- Lower half of a drone's motor housing: clamps the arm's tube, carries the speed controller, a ring light and, on some arms, a spray nozzle.
- Datum: where tube and motor axes cross; x outward, z down. In use, x rises 8°.
- The upper half meets it at z 0. Its outline has a radius of 43 round the motor's axis and narrows to the tube. M4 screws come through it at (−89, ±23) and (−45, ±17).
- The tube is 35 across and ends at x −52.
- The controller, 54 by 32 by 15, gives off heat from its flat base. M3 screws hold its ears at (0, ±20), 3 mm above that base.
- The light, 81 across, seals against z 24. It has M3 screws at (0, ±31) and a 3 mm lead at x −36.
- The nozzle's stem, 12 across with an M6 stud 8 long, seats at x −72, z 31.
- Rain and condensation get in.
- 1,500 a year, all alike.

Heat and the clamp both call for metal, and the number pays for a die. I cast it in A380 and tap the threads afterwards.

The controller lies flat on the 3 mm floor, so its heat goes straight into the casting and the air outside. Four bosses, 3 mm high, give the M3 screws 6 mm of metal. Two of them take the controller's screws from inside, the other two the light's from outside.

Because the arm rises 8° outward, water collects at the pod's inner end. The drain is there, at x −45, about 4.5 mm wide. The light's lead has its own hole under the seal.

The tube's seat stops 0.3 mm short of its centre, so that the screws grip the tube. Below the neck a boss reaches z 31 and gives the nozzle's stud 13.5 mm of metal. All pods have it, so one die serves every arm. Walls are 2.2 mm, with 2° of draft.

The part in CadQuery (millimetres):

```python
"""Pod bottom. Built floor up, as it lies in the die."""

import math
import cadquery as cq


def sin(degrees):
    return math.sin(math.radians(degrees))


def cos(degrees):
    return math.cos(math.radians(degrees))


def tan(degrees):
    return math.tan(math.radians(degrees))


TUBE_D = 35
POD_R, POD_TAPER, POD_BACK, POD_WALL, POD_DRAFT = 43, 30, -54, 2.2, 2
POD_DEPTH = 24
POD_FLOOR = 3
CLAMP_GAP = 0.3  # each half stands off the tube's centre
NECK_R, NECK_END, SHUT_OFF, TUBE_STOP, THROAT_R = 21, -104, 4, -52, 12
EAR_SCREWS, EAR_R, EAR_H = [(-89, 23), (-89, -23)], 5.5, 10
POD_SCREWS, POD_TAP = [(-45, 17), (-45, -17)], 10
PEG_X = -72
STEM_BOSS = 31
STEM_D = 12
STEM_THREAD = 6
DRAIN, LIGHT_LEAD = (-45, 0), (-36, 0)
ESC_SCREWS = [(0, 20), (0, -20)]
ESC_BOSS = 3
LENS_SCREWS = [(0, 31), (0, -31)]


def oblong(points, width, length, radius):
    return cq.Sketch().push(points).rect(width, length).reset().vertices().fillet(radius)


def taper(points, diameter, height, draft, z):
    """A drafted boss or core pin that stands on z and narrows away from it."""
    cone = cq.Solid.makeCone(
        diameter / 2,
        diameter / 2 - abs(height) * tan(draft),
        abs(height),
        cq.Vector(0, 0, z),
        cq.Vector(0, 0, height),
    )
    return cq.Workplane("XY").pushPoints(points).eachpoint(lambda loc: cone.moved(loc))


def pod_plan(inset, back):
    radius = POD_R - inset
    touch, tail = (-radius * sin(POD_TAPER), radius * cos(POD_TAPER)), (radius / sin(POD_TAPER) + back) * tan(POD_TAPER)
    return (
        cq.Sketch()
        .arc((touch[0], -touch[1]), (radius, 0.0), touch)
        .segment(touch, (back, tail))
        .segment((back, tail), (back, -tail))
        .segment((back, -tail), (touch[0], -touch[1]))
        .assemble()
        .vertices("<X")
        .fillet(6 - inset)
    )


def along_tube(profile):
    """A solid of revolution about x, from (radius, x) corners."""
    return (
        cq.Workplane("XZ")
        .polyline([(x, -radius) for radius, x in profile])
        .close()
        .revolve(360, (0, 0, 0), (1, 0, 0))
    )


def pod_skin(height):
    """Half a pod, solid, on its parting face."""
    pod = (
        cq.Workplane("XY")
        .placeSketch(pod_plan(0, POD_BACK))
        .extrude(height, taper=POD_DRAFT)
        .faces(">Z")
        .edges()
        .fillet(1.5)
    )
    neck = along_tube([(0, NECK_END - 1), (NECK_R - 2, NECK_END - 1), (NECK_R, NECK_END + 3), (NECK_R, POD_BACK + 12), (0, POD_BACK + 12)])
    shut_off = (
        cq.Workplane(cq.Plane((NECK_END, 0, 0), (0, 1, 0), (-cos(SHUT_OFF), 0, sin(SHUT_OFF))))
        .rect(60, 60)
        .extrude(10)
    )
    ears = (
        cq.Workplane("XY")
        .placeSketch(oblong([(EAR_SCREWS[0][0], 0)], 2 * EAR_R, 2 * (EAR_SCREWS[0][1] + EAR_R), EAR_R - 0.5))
        .extrude(EAR_H, taper=POD_DRAFT)
    )
    above_gap = cq.Workplane("XY", origin=(0, 0, CLAMP_GAP)).rect(300, 200).extrude(100)
    return pod.union(neck).cut(shut_off).union(ears).intersect(above_gap)


def pod_room(height):
    """The controller's room and the tube's seat."""
    room = (
        cq.Workplane("XY")
        .placeSketch(pod_plan(POD_WALL, TUBE_STOP + POD_WALL))
        .extrude(height, taper=POD_DRAFT + 0.5)
        .faces(">Z")
        .edges()
        .fillet(1)
    )
    # screw pillars, widest at the floor
    pillars = (
        cq.Workplane("XY")
        .placeSketch(oblong([(x - 5, y + math.copysign(3, y)) for x, y in POD_SCREWS], 20, 16, 5))
        .extrude(height, taper=POD_DRAFT)
        .mirror("XY", (0, 0, height / 2))
    )
    tube = along_tube([(0, NECK_END - 1), (TUBE_D / 2, NECK_END - 1), (TUBE_D / 2, TUBE_STOP), (THROAT_R, TUBE_STOP + 0.6), (THROAT_R, TUBE_STOP + 14), (0, TUBE_STOP + 14)])
    return room.cut(pillars).union(tube)


def pod_bottom_skin():
    return (
        pod_skin(POD_DEPTH)
        .union(taper([(PEG_X, 0)], STEM_D + 1, STEM_BOSS - 15, POD_DRAFT, 15))
        .cut(taper(POD_SCREWS, 7, POD_TAP - POD_DEPTH, 3, POD_DEPTH))
    )


def pod_bottom_core():
    floor = POD_DEPTH - POD_FLOOR
    return (
        pod_room(floor)
        .cut(taper(ESC_SCREWS + LENS_SCREWS, 7, -ESC_BOSS, 5, floor))
        .union(taper([DRAIN, LIGHT_LEAD], 5, POD_FLOOR + 1, 4, floor - 1))
    )


result = (
    pod_bottom_skin()
    .cut(pod_bottom_core())
    .copyWorkplane(cq.Workplane("XY", origin=(0, 0, POD_DEPTH)))
    .pushPoints(ESC_SCREWS + LENS_SCREWS)
    .hole(3, POD_FLOOR + ESC_BOSS)
    .copyWorkplane(cq.Workplane("XY", origin=(0, 0, POD_TAP)))
    .pushPoints(EAR_SCREWS + POD_SCREWS)
    .hole(4, POD_TAP)
    .copyWorkplane(cq.Workplane("XY", origin=(0, 0, STEM_BOSS)))
    .pushPoints([(PEG_X, 0)])
    .hole(STEM_THREAD, STEM_BOSS - 15)
)
```
